- A carrier inside a robot joint, across a 141 mm bore. Datum: joint axis, and the underside of the motor's magnetic ring; angles from the side port.
- Magnetic ring: 39 mm across, 2 mm thick, spinning. Its reader, a ring board 52 mm outside and 26 mm inside, must face it at 0.5 mm. Two M2 screws at 45° and 225° on 47 mm hold the reader.
- Support: six M3 posts on a 130 mm circle, every 60° from 30°, ending about 1 mm below the datum. The lid's six posts stand over them on the carrier, and their M3 studs pass through it and clamp it down.
- Above: M3 posts on a 62 mm circle at 35°, 155° and 275° for a second encoder, and one at 10° for a cable tie.
- Brake pin: 5 mm, 44 mm out at 150°; its tip needs guiding against about 80 N sideways.
- Wires must pass between bore and carrier.
- Annual need 6,000, two per robot.

The air gap comes first. A 3 mm sheet has a 41 mm opening, in which the magnetic ring turns with 1 mm of room. Round it a recess 0.5 mm deep takes the reader face down. Its floor lies 2.5 mm above the datum, so the gap is 0.5 mm whatever the reader's thickness. Shims on the posts take up the rest of the stack.

The body is a 60 mm disc with narrow ears, 7.4 mm wide, to the six posts. They end 1.8 mm short of the bore, and the space between them is free for wires. An 11 mm ear surrounds the pin's 5.3 mm hole, because that one takes side load. The lid posts' studs pass through plain 3.2 mm holes in the six ears; the posts on the 62 mm circle and the reader screws have threads in the sheet itself.

At 6,000 a year a blanking tool pays for this outline. 5052-H32 blanks cleanly; recess and holes are machined afterwards.

CAD program (FreeCAD, mm):

```python
"""Large encoder bracket."""

import FreeCAD as App
import Part
from FreeCAD import Vector
from math import cos, radians, sin

POST_R = 65  # circle of the lid screws
POSTS = (30, 330, 90, 270, 150, 210)
PIN_R = 44  # from the axis to the brake pin
PIN_ANGLE = 150
TIE_ANGLE = 10
FIT = 0.02
MOTOR_RING_Z = 20
BRACKET_POST = 19
SHIM_T = 1
BRACKET_T = 3
BRACKET_Z = BRACKET_POST + SHIM_T
RING_R = 19.5
RING_T = 2
READER_R = 26
READER_SCREW_R = 23.5
READ_GAP = 0.5
BRACKET_R = 30
POST_EAR = 7.4
PIN_EAR = 11
SLIM_EAR = 6
MOTOR_READER_Z = MOTOR_RING_Z + RING_T + READ_GAP
PIN_STEM = 5
FLEXURE_ANGLES = (35, 155, 275)
FLEXURE_R = 31
READER_ANGLES = (45, 225)
UP = Vector(0, 0, 1)


def polar(r, angle, z=0):
    return Vector(r * cos(radians(angle)), r * sin(radians(angle)), z)


def on_circle(r, angles, d, depth):
    return [Part.makeCylinder(d / 2, depth, polar(r, a)) for a in angles]


def make_ear(reach, angle, wide):
    h = wide / 2
    sides = Part.makePolygon([Vector(reach, h, 0), Vector(0, h, 0), Vector(0, -h, 0), Vector(reach, -h, 0)])
    end = Part.Arc(Vector(reach, -h, 0), Vector(reach + h, 0, 0), Vector(reach, h, 0)).toShape()
    ear = Part.Face(Part.Wire(sides.Edges + [end])).extrude(UP * BRACKET_T)
    return ear.rotated(Vector(0, 0, 0), UP, angle)


def eared(r, ears):
    """A disc with round-ended ears: reach, angle, width."""
    # the disc's seam lies inside the first ear
    disc = Part.makeCylinder(r, BRACKET_T).rotated(Vector(0, 0, 0), UP, ears[0][1])
    return disc.multiFuse([make_ear(*ear) for ear in ears]).removeSplitter()


READER_FLOOR = MOTOR_READER_Z - BRACKET_Z


def encoder_bracket_holes():
    return (on_circle(FLEXURE_R, [*FLEXURE_ANGLES, TIE_ANGLE], 3, BRACKET_T)
            + on_circle(READER_SCREW_R, READER_ANGLES, 2, READER_FLOOR)
            + on_circle(POST_R, POSTS, 3.2, BRACKET_T) + on_circle(PIN_R, [PIN_ANGLE], PIN_STEM + 0.3, BRACKET_T))


def make_encoder_bracket():
    """The motor's encoder ring turns in its opening, and the reader lies face down in its recess, so the reader's thickness is no part of the gap.
    It also carries the posts of the flexure plate and the cable tie, and guides the tip of the brake pin."""
    ears = [(POST_R, a, POST_EAR) for a in POSTS] + [(FLEXURE_R, a, POST_EAR) for a in FLEXURE_ANGLES] + [(PIN_R, PIN_ANGLE, PIN_EAR), (FLEXURE_R, TIE_ANGLE, SLIM_EAR)]
    bracket = eared(BRACKET_R, ears)
    bracket = bracket.cut(Part.makeCylinder(READER_R + FIT, BRACKET_T - READER_FLOOR, Vector(0, 0, READER_FLOOR)))
    bracket = bracket.cut(Part.makeCylinder(RING_R + 1, BRACKET_T))
    return bracket.cut(encoder_bracket_holes())


result = make_encoder_bracket()
Part.show(result)
```
